- Removable lid over the wiring and spar clamps of a drone's body. It must lie flush with the skin.
- Datum: x aft from the spar axis, y from the centre line, z up from the floor.
- The opening runs from x -157 to 140 and is 120 wide, with 8 mm corners. The body's crown rises from z 457 to 463 along it, and at y 59 the surface lies at about z 437 at the front edge and z 449 from x 0 aft.
- Four tabs with M3 threads lie 7 mm inside the short edges, at y ±20, their tops 1.4 mm under the body's outer surface.
- Hubs of 28 mm radius turn about x 0, z 415, at y 52 to 60 on both sides. Fixed stops beside them reach x ±56 and z 436.
- Air at 80 km/h lifts it with about 11 N.
- Sun and dust; opened for service. 40 a year.

A curved, flush lid at 40 a year suits filament printing in ASA. It takes the body's own surface and is 1.2 mm thick, so it ends just above the tabs. A gap of 0.4 mm all round lets it drop into the opening.

A sheet this thin and 296 mm long would flap, so each long edge has a flange 1.6 mm thick, reaching 8 mm below the outer surface. Near x 0 that flange would come down to about z 440, while the turning hubs reach z 443. I leave it out over 120 mm, which clears the hubs and also the stops at x ±56.

Four 3.4 mm holes match the tabs. The short edges have no flange between the corners, where the tabs need the room. It prints standing on its front edge, with supports under the flanges where they start again.

The part in CadQuery (millimetres):

```python
"""Front deck cover. A piece of the pod's skin, stiffened by a flange along each long edge."""

import math
import cadquery as cq

SIDES = (-1, 1)
CLEAR = {3: 3.4}  # ISO 273 clearance holes
POD = [
    (-960, 12, 258, 278, 271, 2.2, 2.4),
    (-898, 29, 240, 298, 271, 2.2, 2.4),
    (-840, 44, 229, 323, 271, 2.1, 2.6),
    (-770, 59, 222, 354, 271, 2.1, 2.8),
    (-690, 74, 218, 387, 271, 2.1, 3),
    (-610, 87, 216, 414, 271, 2.2, 3),
    (-520, 98, 215, 434, 271, 2.3, 3),
    (-420, 107, 214, 446, 271, 2.4, 3),
    (-310, 112, 213, 452, 271, 2.5, 3),
    (-230, 114, 213, 455, 271, 2.6, 3),
    (-130, 114, 213, 458, 271, 2.6, 3),
    (0, 114, 213, 463, 285, 3, 3.2),
    (160, 112, 213, 462, 305, 3, 3.2),
    (280, 104, 213, 453, 315, 2.8, 3),
    (390, 83, 240, 434, 331, 2.5, 2.5),
    (520, 53, 294, 408, 349, 2.2, 2.2),
    (660, 27, 333, 387, 360, 2, 2),
    (700, 21, 341, 381, 362, 2, 2),
]
SEAM_X = -176
POD_END = 660
POD_WALL, POD_DRAFT = 1.2, 3
SEAM_GAP = 0.4
COVERS = {"Front deck cover": (-157, 140, 120)}
COVER_CORNER, COVER_FLANGE, FLANGE_RELIEF = 8, 8, 120
TAB_SPACING = 40
TAB_SCREW_X = 7
SPAR_Z = 415
HUB_Y = 415
SECTION_HALF, SECTION_GAP = 260, 3
SECTION_IN = HUB_Y - SECTION_HALF
FAIRING_Y = SECTION_IN - SECTION_GAP
PRINT_WALL = 1.6
AFT = (1, 0, 0)
FORE = (-1, 0, 0)


def polar(r, degrees):
    return r * math.cos(math.radians(degrees)), r * math.sin(math.radians(degrees))


def spline(points):
    return cq.Edge.makeSpline(points, parameters=list(range(len(points))))


def pod_row(x):
    """The pod's row at x, on curves that pass through the given rows and never overshoot them."""
    rates = [[(v - u) / (b[0] - a[0]) for u, v in zip(a, b)] for a, b in zip(POD, POD[1:])]
    slopes = [rates[0], *([2 * p * q / (p + q) if p * q > 0 else 0 for p, q in zip(a, b)] for a, b in zip(rates, rates[1:])), rates[-1]]
    k = max(i for i, row in enumerate(POD) if row[0] <= x)
    h = POD[k + 1][0] - POD[k][0]
    t = (x - POD[k][0]) / h
    return [(1 + 2 * t) * (1 - t) ** 2 * a + t * (1 - t) ** 2 * h * p + t * t * (3 - 2 * t) * b + t * t * (t - 1) * h * q for a, b, p, q in zip(POD[k], POD[k + 1], slopes[k], slopes[k + 1])]


def pod_point(x, s, face, angle, inset=0.0):
    """A point of the pod, inset inside its outer face, from the chine (angle 0) to crown or keel (90). All four quarters have draft."""
    row, ahead, behind = pod_row(x), pod_row(x - 1), pod_row(x + 1)
    edge = 3 if face > 0 else 2
    wide = row[1] - inset * math.hypot(1, (behind[1] - ahead[1]) / 2)
    high = abs(row[edge] - row[4]) - inset * math.hypot(1, (behind[edge] - ahead[edge]) / 2)
    n, lean = row[5 if face > 0 else 6], math.tan(math.radians(POD_DRAFT))
    c, z = (round(v, 12) for v in polar(1, angle))
    u, v = (k / (c**n + z**n) ** (1 / n) for k in (c, z))
    return cq.Vector(x, s * (wide - lean * high * v) * u, row[4] + face * (high - lean * wide * u) * v)


def pod_quarter(x, s, face, inset=0.0):
    return [pod_point(x, s, face, angle, inset) for angle in range(0, 91, 9)]


def pod_ring(x, inset):
    """A closed outline of four smooth curves, from the crown round by the keel."""
    return cq.Wire.assembleEdges(
        [
            spline(pod_quarter(x, 1, 1, inset)[::-1]),
            spline(pod_quarter(x, 1, -1, inset)),
            spline(pod_quarter(x, -1, -1, inset)[::-1]),
            spline(pod_quarter(x, -1, 1, inset)),
        ]
    )


def pod_stations(x0, x1):
    count = max(round((x1 - x0) / 45), 3)
    return [x0 + (x1 - x0) * k / count for k in range(count + 1)]


def pod_body(x0, x1, inset):
    return cq.Solid.makeLoft([pod_ring(x, inset) for x in pod_stations(x0, x1)])


def on_skin(body, x, y, inward):
    """Where a ray straight up from the spar leaves the pod; z stands square on the skin."""
    ray = cq.Edge.makeLine(cq.Vector(x, y, SPAR_Z), cq.Vector(x, y, SPAR_Z + FAIRING_Y))
    top = max(ray.intersect(body).Vertices(), key=lambda v: v.Z)
    at = top.Center()
    normal = min(body.Faces(), key=top.distance).normalAt(at)
    return cq.Plane(origin=at, xDir=normal.cross(cq.Vector(*inward)).cross(normal), normal=normal)


def cover_opening(name, gap=0):
    x0, x1, width = COVERS[name]
    return (
        cq.Workplane("XY", origin=((x0 + x1) / 2, 0, SPAR_Z))
        .rect(x1 - x0 - 2 * gap, width - 2 * gap)
        .extrude(FAIRING_Y)
        .edges("|Z")
        .fillet(COVER_CORNER - gap)
    )


name = "Front deck cover"

x0, x1, width = COVERS[name]
pod = pod_body(SEAM_X, POD_END, 0)

between = cq.Workplane("XY", origin=((x0 + x1) / 2, 0, SPAR_Z)).rect(x1 - x0, width - 2 * COVER_CORNER).extrude(FAIRING_Y)
relief = cq.Workplane("XY", origin=(0, 0, SPAR_Z)).rect(FLANGE_RELIEF, width).extrude(FAIRING_Y)  # over the turning hubs and their stops
hollow = (
    cover_opening(name, SEAM_GAP + PRINT_WALL)
    .union(between)
    .union(relief)
    .intersect(cq.Workplane(obj=pod_body(SEAM_X, POD_END, POD_WALL)))
)

cover = (
    cover_opening(name, SEAM_GAP)
    .intersect(cq.Workplane(obj=pod))
    .cut(hollow)
    .cut(cq.Workplane(obj=pod_body(SEAM_X, POD_END, COVER_FLANGE)))
)

# On the skin, at the two ends of the cover: x points into the opening, z out of the pod.
for x, inward in ((x0, AFT), (x1, FORE)):
    for k in SIDES:
        tab = on_skin(pod, x, k * TAB_SPACING / 2, inward)
        cover = cover.cut(cq.Workplane(tab).workplane(offset=1).moveTo(TAB_SCREW_X, 0).circle(CLEAR[3] / 2).extrude(-5))

result = cover
```
